At each end of its swivel range, a palletizing arm is stopped by a pin that hangs from its turntable and meets a sliding stop on the fixed base. Heights count from the base plane: the turntable offers a Ø40 bore, 300 mm from the swivel axis, open downward at 302 and 60 deep. The stop's tongue lies between 200 and 220, and the base's fins below reach 188. A polyurethane sleeve, bored 39.5 and 30 long, has to sit on the pin where it strikes. The drive can press with 4,900 N m; a crash at full speed is harder and may spoil the pin, but not the castings. Thirty a year are needed.

The drive's peak puts 4,900 / 0.3 = 16.3 kN on the pin. It acts at the tongue's middle, 92 mm below the bore's mouth. On a plain Ø40 bar that gives 16,300 × 92 / 6,283 = 239 MPa, which C45 carries without yielding.

The pin therefore has one diameter over its whole 161 mm. A neck for the sleeve would weaken it where it is loaded. It is turned from bar to 40.04 for a press fit, with 60 mm in the bore, and chamfered at both ends so that it starts straight and the sleeve slides on.

Its lower end is at 201, so it covers nearly the whole tongue and stays 13 above the fins. In a full-speed crash the pin is meant to bend and be changed, because it costs far less than the castings.

CAD program (build123d, mm):

```python
"""Stop pin."""

import math
from collections import namedtuple
from build123d import *

STOCK = 3
LEAD = 0.5
TIGHT = 0.04
RAMP, RAMP_ANGLE = 3, 20  # the lead-in of a bore that an O-ring enters, ISO 3601-2
PITCH = {3: 0.5, 4: 0.7, 5: 0.8, 6: 1, 8: 1.25, 10: 1.5, 12: 1.75, 16: 2, 20: 2.5}
CLEAR = {3: 3.4, 4: 4.5, 5: 5.5, 6: 6.6, 8: 9, 10: 11, 12: 13.5, 16: 17.5, 20: 22}
SINK = {3: 6.5, 4: 8, 5: 10, 6: 11, 8: 15, 10: 18, 12: 20, 16: 26, 20: 33}  # counterbores for the heads of ISO 4762 screws
DRILL_POINT = 118


def drill_depth(cut):
    """How deep the full diameter of a feature's drill goes."""
    return cut.depth + {"tap": 3 * PITCH.get(cut.d, 0), "ream": 0.5}.get(cut.kind, 0)


def drill_size(cut):
    return {"tap": round((cut.d - PITCH.get(cut.d, 0)) * 10 + 0.01) / 10, "ream": cut.d - 0.3, "bolt": CLEAR.get(cut.d)}.get(cut.kind, cut.d)


def cutter(cut):
    """What one place of a feature takes away, along +Z from its face."""
    r, drill = cut.d / 2, drill_size(cut) / 2
    point = [(drill, drill_depth(cut)), (0, drill_depth(cut) + drill / math.tan(math.radians(DRILL_POINT / 2)))]
    if cut.kind in ("face", "back"):
        outline = [(0, -STOCK - 0.5), (r, -STOCK - 0.5), (r, 0), (0, 0)]
    elif cut.kind == "groove":
        outline = [(r - cut.more / 2, 0), (r + cut.more / 2, 0), (r + cut.more / 2, cut.depth), (r - cut.more / 2, cut.depth)]
    elif cut.kind in ("seat", "cheek", "lead"):
        outline = [(0, 0), (r + LEAD, 0), (r, LEAD), (r, cut.depth), (0, cut.depth)]
    elif cut.kind == "sealed":
        outline = [(0, 0), (r + RAMP * math.tan(math.radians(RAMP_ANGLE)), 0), (r, RAMP), (r, cut.depth), (0, cut.depth)]
    elif cut.kind == "line":
        outline = [(0, 0), (r, 0), (r, cut.depth), (0, cut.depth)]
    elif cut.kind in ("tap", "ream"):
        outline = [(0, 0), (r, 0), (r, cut.depth), (drill, cut.depth), *point]
    elif cut.kind == "bolt" and any(cut.more):
        sunk, above = cut.more
        outline = [(0, -above), (SINK[cut.d] / 2, -above), (SINK[cut.d] / 2, sunk), (drill, sunk), *point]
    else:
        outline = [(0, 0), (drill, 0), *point]
    return spun(outline)


def machine(*cuts):
    """Takes the features out of the part that is being built."""
    for cut in cuts:
        tool = cutter(cut)
        add([Plane(at, z_dir=cut.way).location * tool for at in cut.places], mode=Mode.SUBTRACT)


def outline(points, radius=0, plane=Plane.XY):
    """A face through the points, with its corners rounded."""
    face = Face(Wire.make_polygon([Vector(*p) for p in points]))
    face = face if face.normal_at().Z > 0 else Face(Wire.make_polygon([Vector(*p) for p in points[::-1]]))
    return plane.location * (face.fillet_2d(radius, face.vertices()) if radius else face)


def spun(points, plane=Plane.XY):
    """The body that a half section of points (r, z) sweeps about the plane's normal."""
    return plane.location * Solid.revolve(Face(Wire.make_polygon([Vector(r, 0, z) for r, z in points])), 360, Axis.Z)


def turned_line(steps, side):
    """Points (r, z) along the steps (d, z0, z1) of a turned outside (side 1) or bore (side -1). Corners that stand out are chamfered, but not at a relief groove."""
    radii = [-side * 1e3, *(d / 2 for d, _, _ in steps), -side * 1e3]
    grooves = [0 < k < len(radii) - 1 and side * r < min(side * radii[k - 1], side * radii[k + 1]) for k, r in enumerate(radii)]
    points = []
    for k, (d, z0, z1) in enumerate(steps, 1):
        start, end = (d > 0 and side * (d / 2 - radii[n]) > LEAD and not grooves[n] for n in (k - 1, k + 1))
        points += [(d / 2 - side * LEAD, z0), (d / 2, z0 + LEAD)] if start else [(d / 2, z0)]
        points += [(d / 2, z1 - LEAD), (d / 2 - side * LEAD, z1)] if end else [(d / 2, z1)]
    return points


Turned = namedtuple("Turned", "outside bore", defaults=[None])


def half_section(shape):
    bore = shape.bore or [(0, shape.outside[0][1], shape.outside[-1][2])]
    return outline(turned_line(shape.outside, 1) + turned_line(bore, -1)[::-1], plane=Plane.XZ)


SLIDER_Z = 200
STOP_PIN_D = 40
STOP_BOSS_Z = 302
STOP_PIN_DEPTH = 60


def turned(shape, *cuts):
    with BuildPart() as part:
        revolve(half_section(shape), Axis.Z)
        machine(*cuts)
    return part.part


STOP_PIN = Turned([(STOP_PIN_D + TIGHT, SLIDER_Z + 1, STOP_BOSS_Z + STOP_PIN_DEPTH)])

result = turned(STOP_PIN)
```
